Sliding jaw of a pneumatic gripper; 2,000 a year. It moves 5 mm outward along X. Datum: middle of its inner end at the underside, Z toward the fingers, mm.

- Guide: channel 18.2 wide, 25.7 over three grooves a side with 15° flanks, at Z 2.1, 7.1, 12.1; each groove 3.02 wide at its mouth, less 0.015 a flank for the hard coat.
- Wedge, axis X −0.25, head underside Z −3.2 when closed: a hook leaning 28° from Z, 14 wide, 11.5 to 16.5 square from that point, its long edges broken 0.6, on a 6 web; core to 6.5. The head is 36.4 long, its upright corners rounded to 2.5. At assembly it drops in from above while the jaw stands 9.75 out.
- Fixed cover: underside Z 19.3, out to X 13.75.
- Finger: Z 21.8, M6 at X 22 and 42, 10 mm sleeves 3 deep.
- Switch trip block beneath: 10.9 × 5.4, adjusted from the outer end; its nut, 14.8 × 4.8, stays at X 32.

Loads: 1,200 N grip; 2,000 N along Z.

Ribs and ramp slide under load while the finger threads must stay tough. 16MnCr5 gives both: milled, case-hardened with the threads masked, then ground on flanks and ramps.

Three ribs a side share 2,000 N over 6 × 3 × 50 mm, a mean of 2.2 MPa. Their roots are parallel, so the grinding wheel runs out freely. The jaw is 50 mm long, and its inner end is stepped down 2.7 mm to pass under the cover.

The hook runs in an oblique T-slot with 0.02 mm play a face. Two lips beside its 7 mm neck take the closing pull. The slot leaves side walls of 1.85 mm, the jaw's weak section, so its corners are rounded to 0.5 mm against cracking. A chamfered mouth in the step lets the hook drop in at assembly.

Below, an 11 mm slot open at the outer end guides the trip block, and a cross pocket keys its nut.

CAD program (CadQuery, mm):

```python
"""Base jaw."""

import math
import cadquery as cq

DRILL_POINT = 140
LEAD_IN = 0.3
GUIDE_L = 120
HOUSING_H = 54
JAW_W, JAW_OVER_RIBS = 18, 25.5
RIB_FLANK, RIB_COUNT, FIRST_RIB = 15, 3, 2.3
RIB_PITCH, RIB_TIP, RIB_ROOT = 5, 1, 2.6  # room for the grinding wheel between the ribs, and a parallel root where it runs out
RIB_LEAD, FLANK_LEAD = 1, 0.5  # lead-ins of the ribs' tips and flanks
CHANNEL_DEPTH, FLOOR_PLAY = 21, 0.2
FLOOR_Z = HOUSING_H - CHANNEL_DEPTH
JAW_Z = FLOOR_Z + FLOOR_PLAY
RIB_ZS = [FLOOR_Z + FIRST_RIB + k * RIB_PITCH for k in range(RIB_COUNT)]
JAW_GAP = 0.25
JAW_L = 50
JAW_PROUD = 1
JAW_H = HOUSING_H + JAW_PROUD - JAW_Z
JAW_STEP_L, JAW_STEP = 14.2, 2.7  # runs under the top plate
FINGER_X, FINGER_PITCH = 22, 20
FINGER_XS = (FINGER_X, FINGER_X + FINGER_PITCH)
THREAD_D, THREAD_CORE, THREAD_DEPTH, THREAD_DRILLED = 6, 5, 12.5, 14.5
RAMP = 28
WEDGE_L = 36.4
WEDGE_Z = 30
CORE_FACE = 6.5
HOOK_IN = 11.5
HOOK_OUT = 16.5
TOE_R = 2.5
RAMP_PLAY, CORE_PLAY, HOOK_SLOT_W, NECK_W = 0.02, 0.3, 14.3, 7
SLOT_ROOT = 0.5  # the hook's slot is rounded against cracking; the hook's broken edges clear it
MOUTH_L, MOUTH_H, MOUTH_PLAY, MOUTH_LEAD = 5.5, 4.2, 0.5, 0.5
ENTRY_OUT = GUIDE_L / 2 - JAW_L - JAW_GAP
MOUTH_X = WEDGE_L / 2 + MOUTH_PLAY - JAW_GAP - ENTRY_OUT - MOUTH_L / 2
SLEEVE_SEAT = 10
SLEEVE_SEAT_H = 3
CAM_SLOT_X, CAM_SLOT_W, CAM_SLOT_H, CAM_SLOT_R = 19, 11, 5.5, 2.5
NUT_X = 32
NUT_L = 5
NUT_W = 15


def point_height(d):
    return d / 2 / math.tan(math.radians(DRILL_POINT / 2))


def rounded_rect(length, width, r):
    return cq.Sketch().rect(length, width).vertices().fillet(r)


def ribbed_outline(rib, z0, z1):
    """A section of the guide as (y, z). rib: its upper half from root to tip, as (y, half the thickness)."""
    root, both_flanks = rib[0][0], [(y, -half) for y, half in rib] + rib[::-1]
    right = [(root, z0), *[(y, z + dz) for z in RIB_ZS for y, dz in both_flanks], (root, z1)]
    return right + [(-y, z) for y, z in reversed(right)]


LAND_Y = JAW_OVER_RIBS / 2 - (RIB_ROOT - RIB_TIP) / 2 / math.tan(math.radians(RIB_FLANK))  # a jaw's flanks are ground from here to the tip
JAW_RIB = [(JAW_W / 2, RIB_ROOT / 2), (LAND_Y, RIB_ROOT / 2), (JAW_OVER_RIBS / 2, RIB_TIP / 2)]
JAW_OUTLINE = [(y, z - JAW_Z) for y, z in ribbed_outline(JAW_RIB, JAW_Z, JAW_Z + JAW_H)]

jaw = (
    cq.Workplane("YZ")
    .polyline(JAW_OUTLINE)
    .close()
    .extrude(JAW_L)
    .faces("<X")
    .edges()
    .chamfer(FLANK_LEAD)
)
jaw = jaw.cut(
    cq.Workplane("XY")
    .center(JAW_L / 2, 0)
    .rarray(JAW_L, JAW_OVER_RIBS, 2, 2)
    .polygon(4, 2 * RIB_LEAD)
    .extrude(JAW_H)
)
jaw = jaw.cut(cq.Workplane("XY", origin=(0, 0, JAW_H)).box(2 * JAW_STEP_L, JAW_W, 2 * JAW_STEP))

# The mouth that takes the hook
mouth = cq.Plane(origin=(MOUTH_X, 0, JAW_H - JAW_STEP), xDir=(1, 0, 0), normal=(0, 0, -1))
for lead, depth, taper in ((0, MOUTH_H, 0), (MOUTH_LEAD, MOUTH_LEAD, 45)):
    jaw = jaw.cut(
        cq.Workplane(mouth)
        .placeSketch(rounded_rect(MOUTH_L + 2 * lead, HOOK_SLOT_W + 2 * lead, TOE_R + lead))
        .extrude(depth, taper=taper)
    )

# The oblique T-slot: room for the wedge's core, its web and its hook
ramp = cq.Plane(
    origin=(-JAW_GAP, 0, WEDGE_Z - JAW_Z),
    xDir=(0, 1, 0),
    normal=(math.sin(math.radians(RAMP)), 0, -math.cos(math.radians(RAMP))),
)
core = cq.Workplane(ramp).rect(HOOK_SLOT_W, 2 * (CORE_FACE + CORE_PLAY)).extrude(JAW_L, both=True)
web = cq.Workplane(ramp).rect(NECK_W, 2 * HOOK_OUT).extrude(JAW_L, both=True)
hook = (
    cq.Workplane(ramp)
    .center(0, (HOOK_IN + HOOK_OUT) / 2)
    .placeSketch(rounded_rect(HOOK_SLOT_W, HOOK_OUT - HOOK_IN + 2 * RAMP_PLAY, SLOT_ROOT))
    .extrude(JAW_L, both=True)
)
jaw = jaw.cut(core.union(web).union(hook))

# Slot for the switch cam, and the cross pocket that keys its nut
cam_slot = (
    cq.Workplane("XY", origin=(JAW_L, 0, 0))
    .placeSketch(rounded_rect(2 * (JAW_L - CAM_SLOT_X), CAM_SLOT_W, CAM_SLOT_R))
    .extrude(CAM_SLOT_H)
)
nut_pocket = cq.Workplane("XY").center(NUT_X, 0).slot2D(NUT_W, NUT_L, 90).extrude(CAM_SLOT_H)
jaw = jaw.cut(cam_slot.union(nut_pocket))

# Fingers go on M6 screws and 10 H7 centring sleeves
finger_hole = (
    cq.Workplane("XZ")
    .polyline(
        [
            (0, 0),
            (SLEEVE_SEAT / 2 + LEAD_IN, 0),
            (SLEEVE_SEAT / 2, -LEAD_IN),
            (SLEEVE_SEAT / 2, -SLEEVE_SEAT_H),
            (THREAD_D / 2, -SLEEVE_SEAT_H),
            (THREAD_D / 2, -THREAD_DEPTH),
            (THREAD_CORE / 2, -THREAD_DEPTH),
            (THREAD_CORE / 2, -THREAD_DRILLED),
            (0, -THREAD_DRILLED - point_height(THREAD_CORE)),
        ]
    )
    .close()
    .revolve(360, (0, 0, 0), (0, 1, 0))
)
for x in FINGER_XS:
    jaw = jaw.cut(finger_hole.translate((x, 0, JAW_H)))

result = jaw
```
